Below the splash shield of a wet stone saw a gap remains, through which slurry flies towards the machine's guide rail. This part has to close it.

- The shield is 450 mm wide. Three M5 nuts sit in a row 18 mm above its lower edge, at x -170, 0 and 170 mm from the middle.
- Cover at least 140 mm below that edge, across nearly the full width.
- People and slabs may brush against it: it must give way locally and fall back.
- It hangs in water and stone dust all day and is replaced when worn.
- 120 a year, plus spares.

Something that yields and falls back without hinges points to a rubber sheet. EPDM stands up to constant water. At 4 mm it hangs by its own weight, and a laser cuts outline, holes and slits from flat sheet with no die, which suits 120 a year.

The sheet is 440 x 200 mm, 5 mm inside the shield at each end. The three 5.5 mm holes lie 18 mm below its upper edge, so 36 mm overlaps the shield and 164 mm hangs free.

Twenty-one slits, each a single laser cut 80 mm long, divide the lower part into fingers at a 20 mm pitch. A slab's corner then pushes a few fingers aside while the rest stay in place. The upper 118 mm stays whole, to hold the fingers together and spread the pull of the screws.

The laser runs once along each slit and takes out about 0.3 mm, so the fingers hang edge to edge and the sheet covers all 164 mm below the shield's edge, where 140 mm is asked for. Slits 4 mm wide would leave only 120 - 36 = 84 mm whole there, and further down 4 mm in every 20 open to the slurry. A round 4 mm hole at each slit's upper end guards against tearing. A little spray still gets through: cuts and holes together leave just under 8 cm² open, against 67 cm² with the wide slits.

The part in CadQuery (millimetres):

```python
"""Shield fringe. The origin is the middle of its upper edge, 36 mm above the shield's lower edge; y points up."""

import cadquery as cq

CLEAR = {3: 3.2, 4: 4.5, 5: 5.5, 6: 6.6, 8: 9, 10: 11, 12: 13.5, 16: 17.5, 20: 22}  # ISO 273 holes
FRINGE = (440, 200, 4)
FRINGE_HOLES = [(x, -18) for x in (-170, 0, 170)]
KERF, SLIT_END = 0.3, 4  # a slit is one pass of the laser along its middle, and ends in a round hole against tearing

wide, high, thick = FRINGE
fingers = wide // 20
slits = [(wide * (k / fingers - 0.5), -high) for k in range(1, fingers)]
slit_ends = [(wide * (k / fingers - 0.5), -high * 0.6) for k in range(1, fingers)]

result = (
    cq.Workplane("XY")
    .box(wide, high, thick, centered=(True, False, False))
    .translate((0, -high, 0))
    .faces(">Z")
    .workplane(origin=(0, 0, 0))
    .pushPoints(FRINGE_HOLES)
    .hole(CLEAR[5])
    .pushPoints(slit_ends)
    .hole(SLIT_END)
    .pushPoints(slits)
    .rect(KERF, high * 0.8)
    .cutThruAll()
)
```
